This link keeps a desk lamp's elbow from turning as the lower arm swings, and it carries the mains cord inside. It turns on two M3 screws 372 mm apart, between plates 9.6 mm apart with 0.8 mm taken up on each side.

The cord is flat, 5.4 × 3.4 mm. At the upper end it passes behind the pivot screw on a plastic guide. At the lower end it leaves to the rear, 9.5 mm above the screw, through a plastic grip. At both it must lie inside the link by 21 mm from the screw. Below the lower pivot a steel tang leaves 10.8 mm of room.

Loads: up to 330 N along the link. The stops press on its front face, with 130 N at 19 mm from the upper pivot and 50 N at 60 mm from the lower one. Indoors; 60,000 a year.

A square steel tube is both link and cord duct. The gap leaves 8 mm, and a wall of 0.8 mm gives a 6.4 mm bore, which the 5.4 mm cord passes. S235 tube is cut to 381 mm, drilled in one jig so that the pivot distance repeats, and powder coated.

The ends reach 4.5 mm past the pivots, well inside the room at the tang. The holes are 3.2 mm. The pull bears on them with 330 / (2 × 0.8 × 3) = 69 MPa.

For the cord, the rear wall is notched away over 25 mm at each end, which is 20.5 mm past the screw. The front wall stays whole, since both stops press there. The weakest place is the notched section under the upper stop: 130 × 19 × 353 / 372 = 2,340 N mm on a section modulus of 17.8 mm³ gives about 130 MPa. The pull runs 1.5 mm off the notched section's centre and adds about 50 MPa; the sum stays under the steel's 235.

CAD program (FreeCAD, mm):

```python
"""Rear tube."""

import FreeCAD as App
import Part
from FreeCAD import Vector

LOWER_ARM = 372
TUBE, TUBE_WALL, TUBE_R = 8, 0.8, 1
END_M3 = 4.5
HOLE_M3 = 3.2
NOTCH_L, NOTCH_FLOOR = 25, 3  # way in for the cord, from the end and above the axis


def rounded_bar(width, radius, length):
    bar = Part.makeBox(length, width, width, Vector(-END_M3, -width / 2, -width / 2))
    along_x = [e for e in bar.Edges if abs(e.Vertexes[0].X - e.Vertexes[1].X) > 1e-6]
    return bar.makeFillet(radius, along_x)


length = LOWER_ARM

tube = rounded_bar(TUBE, TUBE_R, length + 2 * END_M3).cut(
    rounded_bar(TUBE - 2 * TUBE_WALL, TUBE_R - TUBE_WALL, length + 2 * END_M3)
)

holes = [
    Part.makeCylinder(HOLE_M3 / 2, 2 * TUBE, Vector(x, 0, -TUBE))
    for x in (0, length)
]

# a notch at each end: the upper takes the cord guide, the lower the cord grip
notches = [
    Part.makeBox(2 * NOTCH_L, TUBE, 2 * TUBE, Vector(x - NOTCH_L, NOTCH_FLOOR, -TUBE))
    for x in (-END_M3, length + END_M3)
]

result = tube.cut(holes).cut(notches)
Part.show(result)
```
